This cover keeps water and dust off the encoder at the back of a servo motor (IP55, up to 80 °C). Datum: the housing's rear face on the motor axis, z to the rear, y up.
- Housing outline: 77 mm square, fluted at the corners to a 76.8 mm circle, so that mounting screws pass.
- Gasket: 2 mm rubber, to be squeezed to 1.5.
- Threads: M3, 6 mm deep, at x 20.5, y 34.5 and quarter turns.
- Bolt pockets in the housing, 8.2 mm wide and open to the outside, at x −18.5, y 34.4 and quarter turns. Water must not get past them.
- Encoder: reaches z 22.7; its wires need 4 mm more.
- Lead: leaves the top at z 7 in a rubber boot with a flat foot on the gasket and a groove 2 mm long, 9.4 mm across.
- End no further than z 49.
- Yearly number: 30,000.

PBT with 30 % glass stays stiff at 80 °C, and its V0 grade, used here, is flame-retardant. The cover comes from a plain two-plate mould, so nothing may need a slide. That shapes the lead exit: a 9 mm notch open to the rim, widening by 3° a side, which nips the 9.4 mm boot.

Walls and roof are 2 mm with 1° draft. The cover is 28.5 mm long and its ceiling lies at z 28, clear of the wires.

Four feet, 6.4 mm across, stand 1.5 mm below the rim and touch the housing round the screws. They set the gasket's squeeze and keep the screws from bowing the rim. The screw heads sit in recesses 5 mm deep, which puts their seats at z 25; a stock M3 × 30 then has 5 mm of thread.

Water can enter the open bolt pockets. Curved walls 1.4 mm thick run round their inner side and press the gasket there.

CAD program (CadQuery, mm):

```python
"""Encoder cover. Here z = 0 is its rim, 1.5 behind the housing's rear face; *_AT is a distance behind the motor's mounting face."""

import math
import cadquery as cq

DRAFT = 1
CORE_DRAFT = 3
BODY, FLAT, BARREL_D, FLUTE_R, EDGE_R = 77, 49, 76.8, 3.5, 2.5
ENCODER_AT = 116
END_AT = 146
TIE_XY = (-18.5, 34.4)
TIE_POCKET = 8.2
M3_HOLE = 3.4
COVER_SCREW_XY, COVER_RECESS_R, COVER_RECESS_H, COVER_EDGE_R = (20.5, 34.5), 3.5, 5, 1
COVER_WALL = 2
GASKET_GAP = 1.5
FOOT_D = 6.4
DAM_BORE, DAM_T = TIE_POCKET + 0.4, 1.4
COVER_AT = ENCODER_AT + GASKET_GAP
COVER_L = END_AT - COVER_AT
BOOT_Y = 5.5
BOOT_WAIST = 9


def quarter_turns(x, y):
    return [(x, y), (-y, x), (-x, -y), (y, -x)]


TIE_PLACES, COVER_PLACES = (quarter_turns(*xy) for xy in (TIE_XY, COVER_SCREW_XY))


def body_outline(grow=0):
    """The square section, fluted at the corners for the mounting bolts."""
    return (
        cq.Sketch()
        .rect(BODY + 2 * grow, FLAT + 2 * grow)
        .rect(FLAT + 2 * grow, BODY + 2 * grow)
        .circle(BARREL_D / 2 + grow)
        .clean()
        .reset()
        .vertices("not(<X or >X or <Y or >Y)")
        .fillet(FLUTE_R - grow)
        .reset()
        .vertices("<X or >X or <Y or >Y")
        .fillet(EDGE_R + grow)
        .reset()
    )


def screw_corners(radius):
    """The four corners that hold the cover's screws, out to a radius round each screw."""
    x, y = COVER_SCREW_XY
    return (
        cq.Sketch()
        .push(quarter_turns(x + radius, y + radius))
        .rect(4 * radius, 4 * radius)
        .reset()
        .vertices()
        .fillet(radius)
        .reset()
    )


def cover_rooms():
    corners = cq.Workplane().placeSketch(screw_corners(COVER_RECESS_R + COVER_WALL)).extrude(-1)
    # dams press the gasket on the inner side of each tie bolt's pocket
    dams = (
        cq.Workplane()
        .pushPoints(TIE_PLACES)
        .circle(DAM_BORE / 2 + DAM_T)
        .circle(DAM_BORE / 2)
        .extrude(-1)
    )
    return (
        cq.Workplane()
        .placeSketch(body_outline(-COVER_WALL))
        .extrude(-1)
        .cut(corners)
        .cut(dams)
        .faces(">Z")
        .wires()
        .toPending()
        .offset2D(-COVER_EDGE_R, "intersection")
        .offset2D(COVER_EDGE_R)  # rounds the inside corners
        .extrude(COVER_L - COVER_WALL, combine=False, taper=DRAFT)
    )


seat = COVER_L - COVER_RECESS_H

recesses = (
    cq.Workplane()
    .placeSketch(screw_corners(COVER_RECESS_R))
    .extrude(COVER_RECESS_H, taper=DRAFT)
    .mirror("XY")
    .translate((0, 0, COVER_L))
)

# feet limit the gasket's squeeze
feet = cq.Workplane().pushPoints(COVER_PLACES).circle(FOOT_D / 2).extrude(-GASKET_GAP)

screw_hole = cq.Solid.makeCone(
    M3_HOLE / 2 + 0.3, M3_HOLE / 2, seat + GASKET_GAP, pnt=cq.Vector(0, 0, -GASKET_GAP)
)
screw_holes = (
    cq.Workplane()
    .pushPoints(COVER_PLACES)
    .eachpoint(lambda loc: screw_hole.moved(loc), useLocalCoordinates=True)
)

boot_foot = BOOT_WAIST / 2 + BOOT_Y * math.tan(math.radians(CORE_DRAFT))
boot = (
    cq.Workplane("XZ", origin=(0, BODY / 2, 0))
    .moveTo(-boot_foot, 0)
    .lineTo(boot_foot, 0)
    .lineTo(BOOT_WAIST / 2, BOOT_Y)
    .threePointArc((0, BOOT_Y + BOOT_WAIST / 2), (-BOOT_WAIST / 2, BOOT_Y))
    .close()
    .extrude(2 * COVER_WALL)
)

cover = (
    cq.Workplane()
    .placeSketch(body_outline())
    .extrude(COVER_L, taper=DRAFT)
    .faces(">Z")
    .edges()
    .fillet(COVER_EDGE_R)
    .cut(cover_rooms())
    .cut(recesses)
    .union(feet)
    .cut(screw_holes)
    .cut(boot)
)

result = cover
```
